When our patient lift raises someone, the knees must not slide forward or sideways. Each knee gets its own support; please design it.

It mounts on an upright steel flange, 38 mm wide and 66 mm high, with two 5.5 mm holes 24 mm above and below its centre. A foam liner, 10 mm thick, is glued to the inside, so nothing may stand proud there. With the liner in, a knee 100 mm wide must fit. The support should also reach down over the top of the shin.

Allow for half of a 120 kg person's weight, 590 N, pushing straight into it. It is wiped with disinfectant and touched by bare legs. We need 1,000 a year and have little money for tools.

A trough open at top and bottom fits legs of many lengths and can be made from flat sheet. I cut 5 mm ABS and bend it hot over a simple form, which avoids a moulding tool.

The middle stays flat for 40 mm, so it sits fully on the 38 mm flange and the knee's push passes straight through into steel. On each side the sheet turns through 78° at an inside radius of 47 mm. That makes a cup about 150 mm wide at its mouth and 84 mm deep. With the liner there is still about 112 mm between the sides where the bends end.

It reaches 134 mm below the flange's centre but only about 97 mm above, because the shin needs the support. The outline's corners are well rounded for bare skin. Left square, the sheet's edges could scrape a leg, so before bending they are rounded with a router to a 2 mm radius on both faces, all the way round. Two countersinks, 11.4 mm across, take M5 heads below the surface, so the liner lies flat.

The model, in CadQuery:

```python
"""Knee cup. The origin is the centre of the flange's front face; +Y is up and +Z points toward the knee."""

import math
import cadquery as cq

SIDES = (-1, 1)
CLEAR = {3: 3.4, 4: 4.5, 5: 5.5, 6: 6.6, 8: 9}  # ISO 273 medium
KNEE_SCREW = 24
CUP_T = 5
CUP_FLAT = 40
CUP_R = 47
CUP_ANGLE = 78
CUP_SINK_D = 11.4
CUP_EDGE = 2  # radius on both faces, all round, for bare legs


def corners(*points):
    """The arcs (start, middle, end) in the corners (x, y, radius) of a convex anticlockwise polygon."""
    spots, arcs = [cq.Vector(x, y) for x, y, _ in points], []
    for (_, _, r), before, here, after in zip(points, spots[-1:] + spots, spots, spots[1:] + spots[:1]):
        a, b = (before - here).normalized(), (after - here).normalized()
        centre = here + (a + b) * (r / a.cross(b).Length)
        reach = (centre - here).dot(a)
        arcs.append((here + a * reach, centre + (here - centre).normalized() * r, here + b * reach))
    return arcs


def blank(outline, t):
    """A flat sheet whose outline runs through arcs (start, middle, end), joined by lines."""
    last = outline[-1][2]
    sheet = cq.Workplane("XY").moveTo(last.x, last.y)
    for start, middle, end in outline:
        sheet = sheet.lineTo(start.x, start.y).threePointArc((middle.x, middle.y), (end.x, end.y))
    return sheet.close().extrude(t)


def k_factor(radius, t):
    return 0.38 if radius <= t else 0.43 if radius <= 3 * t else 0.5


def allowance(angle, radius, t):
    return math.radians(abs(angle)) * (radius + k_factor(radius, t) * t)


def rounded_section(x, t, r, edges, flats):
    """A cut across a sheet at x, from edge to edge (y, y), with flat faces between flats (y, y). Where the outline slopes, the cut's corners are oval."""
    (a, d), (b, c) = edges, flats
    return (
        cq.Workplane("YZ", origin=(x, 0, 0))
        .moveTo(c, 0)
        .ellipseArc(d - c, r, 270, 360)
        .lineTo(d, t - r)
        .ellipseArc(d - c, r, 0, 90)
        .lineTo(b, t)
        .ellipseArc(b - a, r, 90, 180)
        .lineTo(a, r)
        .ellipseArc(b - a, r, 180, 270)
        .close()
    )


def span(face, x):
    """The lowest and highest y of a face at x."""
    line = cq.Edge.makeLine(cq.Vector(x, -1000, 0), cq.Vector(x, 1000, 0))
    ys = [v.Y for v in line.intersect(face).Vertices()]
    return min(ys), max(ys)


def folded(sheet, t, bends, r):
    """A blank, its edges rounded by r on both faces, then bent up along lines parallel to Y.
    Bends are (x where it begins, angle, inside radius); x < 0 folds the -X side."""
    whole = sheet.faces("|Z").edges().fillet(r)
    flat, back = sheet.faces("<Z").val(), whole.faces("<Z").val()

    def between(a, b):
        slab = cq.Workplane("XY", origin=((a + b) / 2, 0, t / 2)).box(abs(b - a), 2000, 3 * t)
        return whole.intersect(slab).solids()

    starts = [x for x, _, _ in bends]
    parts = between(min(starts), max(starts)).vals()
    for x, angle, radius in bends:
        way, length = math.copysign(1, x), allowance(angle, radius, t)
        axis = (x, 0, t + radius), (x, -way, t + radius)
        sections = []
        for share in [k / 8 for k in range(9)]:
            at = x + way * length * share
            section = rounded_section(x, t, r, span(flat, at), span(back, at))
            sections.append(section.rotate(*axis, angle * share).val())
        parts.append(cq.Solid.makeLoft(sections))
        wing = between(x + way * length, way * 1000)
        parts += wing.translate((-way * length, 0, 0)).rotate(*axis, angle).vals()
    return cq.Workplane(obj=parts[0].fuse(*parts[1:], tol=1e-4).clean())


CUP_BENDS = [(side * CUP_FLAT / 2, CUP_ANGLE, CUP_R) for side in SIDES]


def cup_blank(half):
    side = [(62, -134, 55), (half, -60, 50), (half + 4, 10, 200), (half - 6, 92, 26)]
    return blank(corners(*side, (0, 98, 400), *((-x, y, r) for x, y, r in reversed(side))), CUP_T)


def knee_cup_blank():
    return cup_blank(132)


result = (
    folded(knee_cup_blank(), CUP_T, CUP_BENDS, CUP_EDGE)
    .copyWorkplane(cq.Workplane("XY", origin=(0, 0, CUP_T)))
    .pushPoints([(0, side * KNEE_SCREW) for side in SIDES])
    .cskHole(CLEAR[5], CUP_SINK_D, 90)
)
```
